Ribbed covers close the front of a switchboard breaker beside its operating panel. This one is at the far left. Datum: the left side plate's outer face, the front face of the two beams, and the feet.
- Screws: M4 threads in the beams, 9 mm in from the side, 51 and 301 mm up. There are none at the inner edge.
- The beams' faces are flat from 36 to 60 mm and from 290 to 314 mm up.
- The next cover begins 180.5 mm in. It is fitted afterwards and has its own screws. Its front is 10 mm before the beams' face, and its wall is 3 mm thick.
- Side plate: 3 mm thick, its front edge 6 mm before the beams, its top rising from 357 mm at the front to 360 mm. A notch for optional interlocks, 9 mm wide and 6 mm deep, is cut in the top edge 33 to 42 mm behind the beams' face.
- The poles stand 58 mm behind the beams' face and are 365 mm high. The cover closes the top to within 5 mm of them.
- No gap in the front face may admit a 2.5 mm probe.
- Flame-retardant, indoors. Make 1,500 a year.

The cover is a large thin shell that has to insulate and resist flame, so I mould it in V0 polycarbonate with a 3 mm wall. It is 179.5 mm wide, which leaves a 1 mm seam to its neighbour, well under the probe.

Both screws are at the outer edge. Two tongues, 1.5 mm thick, reach 4.5 mm behind the next cover, which holds the inner edge down when it is screwed on. Two upright ribs rest on the beams, so the inner edge can't be pushed in there. Between the beams, over 230 mm, the face does give when it is leaned on: with 970 mm⁴ across its width and a modulus of 2350 MPa, 100 N in the middle bows it by 100 × 230³ / (48 × 2350 × 970) = 11 mm. The ribs then see 48 MPa, short of polycarbonate's yield at about 60 MPa, so it springs back, and the poles are far behind it. Near the inner edge it doesn't: there one rib and half the width, 485 mm⁴, carry the same push alone, which makes 22 mm and 97 MPa, past yield, and the rib can stay bent or crack. So the ribs must be 12 mm deep instead of 7 from 75 to 275 mm up, between the beams. Half the width then has 1400 mm⁴, and the push makes 8 mm and 53 MPa.

The top flange runs 65 mm back and ends 3 mm short of the poles. Over the side plate it thickens downward into a skirt that follows the plate's top edge and shuts the gap there, except at the plate's notch. That stays open, 9 mm by 6 mm, but in the breaker's side and not in its front face. The flange's parting line climbs at about 4°, so the part leaves the mould along its screw bosses without a slide.

Grooves 0.6 mm deep at 5.4 mm pitch form the ribbed face. The screw heads are sunk below it.

The part in build123d (millimetres):

```python
"""Outer left cover, drawn where it stands in the breaker.

x runs to the right from the breaker's middle: the left side plate's outer face is x = -444.
y runs back from the cover's front: the beams' front face is y = 10. z runs up from the feet.
"""

from math import atan2, degrees, dist, radians, tan
from build123d import *

def heading(a, b):
    return degrees(atan2(b[1] - a[1], b[0] - a[0]))


O = (0, 0)
DRAFT = 0.6
ROOT = 1.2
PITCH = 126
HALF = 3.5 * PITCH
SHEET = 3
SIDE_X = HALF + SHEET
TOP = 365
PLATE_TOP = 360
BEAM_FRONT = 10
UPPER_ROW = 301
LOWER_ROW = 51
COVER_FOOT, COVER_DEPTH, COVER_LIP, COVER_WALL = 30, 65, 9, 3
COVER_SEAMS, SEAM_GAP = (-264, 272), 0.5
COVER_SCREW_X, COVER_SEAT = (-435, -255.5, 263.5, 435), 3.5
RIB_PITCH, GROOVE_W, GROOVE_DEPTH, RIB_FOOT = 5.4, 2.4, 0.6, 46


def outline(*corners):
    """A polygon; a corner's third figure is its radius."""
    with BuildSketch() as sketch:
        area = sum(a[0] * b[1] - b[0] * a[1] for a, b in zip(corners, corners[1:] + corners[:1]))
        Polygon(*[c[:2] for c in (corners if area > 0 else corners[::-1])], align=None)
        for radius in sorted({c[2] for c in corners if len(c) > 2}):
            fillet([v for v in sketch.vertices() if any(dist((v.X, v.Y), c[:2]) < 1e-6 for c in corners if c[2:] == (radius,))], radius)
    return sketch.sketch


def rect(u0, u1, v0, v1, radius=0):
    with BuildSketch() as sketch, Locations(((u0 + u1) / 2, (v0 + v1) / 2)):
        if radius:
            RectangleRounded(abs(u1 - u0), abs(v1 - v0), radius)
        else:
            Rectangle(abs(u1 - u0), abs(v1 - v0))
    return sketch.sketch


def discs(diameter, *centres):
    with BuildSketch() as sketch, Locations(*(centres or [O])):
        Circle(diameter / 2)
    return sketch.sketch


def prism(sketch, start, end, axis="z", draft=0):
    """The sketch drawn out along an axis, narrowing toward its end. It lies in (y, z), (x, z) or (x, y)."""
    plane, sense = {"x": (Plane.YZ, 1), "y": (Plane.XZ, -1), "z": (Plane.XY, 1)}[axis]
    solid = extrude(sketch, amount=abs(end - start), dir=(0, 0, 1), taper=draft, clean=False, mode=Mode.PRIVATE)
    if sense * (end - start) < 0:
        solid = solid.mirror(Plane.XY)
    return solid.move(plane.offset(sense * start).location)


def pad(sketch, start, end, axis="z", draft=0):
    add(prism(sketch, start, end, axis, draft))


def cut(sketch, start, end, axis="z", draft=0):
    add(prism(sketch, start, end, axis, draft), mode=Mode.SUBTRACT)


FLANGE_ROOT, FLANGE_TIP, FLANGE_BEVEL = (COVER_WALL, TOP - 4.2), (COVER_DEPTH, TOP), 10


def flange_ends(left, right):
    """The mould's parting climbs through the top flange from its root to its tip, and the flange's ends fall back above and below it."""
    reach = 12
    back = reach * tan(radians(FLANGE_BEVEL))
    section = outline((left, 0), (left + back, -reach), (right - back, -reach), (right, 0), (right - back, reach), (left + back, reach))
    return Pos(0, *FLANGE_ROOT) * Rot(heading(FLANGE_ROOT, FLANGE_TIP), 0, 0) * prism(section, -reach, COVER_DEPTH + reach, "y")


def ribbed_cover(left, right, screw_x):
    """A grooved front with a deep top flange and a shallow one below, on two screw bosses."""
    screws = [(screw_x, LOWER_ROW), (screw_x, UPPER_ROW)]
    count = int((right - left - 4) / RIB_PITCH)
    with BuildPart() as part:
        pad(outline((0, TOP - 8), (COVER_WALL, TOP - 8), (*FLANGE_ROOT, ROOT), (COVER_DEPTH, TOP - 2.6), FLANGE_TIP, (0, TOP - 0.7)), left - 1, right + 1, "x")
        add(flange_ends(left, right), mode=Mode.INTERSECT)
        pad(rect(left, right, COVER_FOOT, FLANGE_ROOT[1]), COVER_WALL, 0, "y", DRAFT)
        lip = outline((0, COVER_FOOT - 1), (COVER_LIP, COVER_FOOT - 1), (COVER_LIP, COVER_FOOT + 2.4), (COVER_WALL, COVER_FOOT + 2.5, ROOT), (COVER_WALL, RIB_FOOT), (0, RIB_FOOT))
        add(prism(lip, left, right, "x") & prism(rect(left, right, COVER_FOOT, TOP), COVER_WALL, COVER_LIP, "y", DRAFT))
        with BuildSketch(Plane.XZ), Locations(((left + right) / 2, RIB_FOOT)), GridLocations(RIB_PITCH, 0, count, 1):
            Rectangle(GROOVE_W, TOP, align=(Align.CENTER, Align.MIN))
        extrude(amount=-GROOVE_DEPTH, mode=Mode.SUBTRACT)
        for x in (left + 22, right - 22):  # ribs that rest on the beams
            pad(rect(x - 0.9, x + 0.9, COVER_FOOT + 1, TOP - 2), COVER_WALL, BEAM_FRONT, "y", DRAFT)
        pad(discs(11.4, *screws), COVER_WALL, BEAM_FRONT, "y", DRAFT)
        cut(discs(8.2, *screws), 0, COVER_SEAT, "y", DRAFT)
        cut(discs(4.7, *screws), BEAM_FRONT, COVER_SEAT, "y", DRAFT)
    return part.part


hand = -1
seam = COVER_SEAMS[0]
screw_x = COVER_SCREW_X[0]

ends = sorted((seam + hand * SEAM_GAP, hand * SIDE_X))
skirt = prism(outline((COVER_WALL, PLATE_TOP - 2.8), (COVER_DEPTH, PLATE_TOP + 0.3), (COVER_DEPTH, TOP - 1), (COVER_WALL, TOP - 2)), 0, hand * (SIDE_X + 1), "x")
with BuildPart() as part:
    add(ribbed_cover(*ends, screw_x))
    cut(rect(hand * (HALF - 0.25), hand * (SIDE_X + 1), 0, 40), COVER_LIP, 3.8, "y", DRAFT)
    add(skirt & prism(rect(hand * HALF, hand * (SIDE_X + 2), 0, 2 * TOP), 0, COVER_DEPTH, "y", DRAFT) & flange_ends(*ends))
    for z in (110, 240):
        pad(rect(seam + hand * 6, seam - hand * 5, z, z + 20), COVER_WALL, COVER_WALL + 1.5, "y")

result = part.part
```
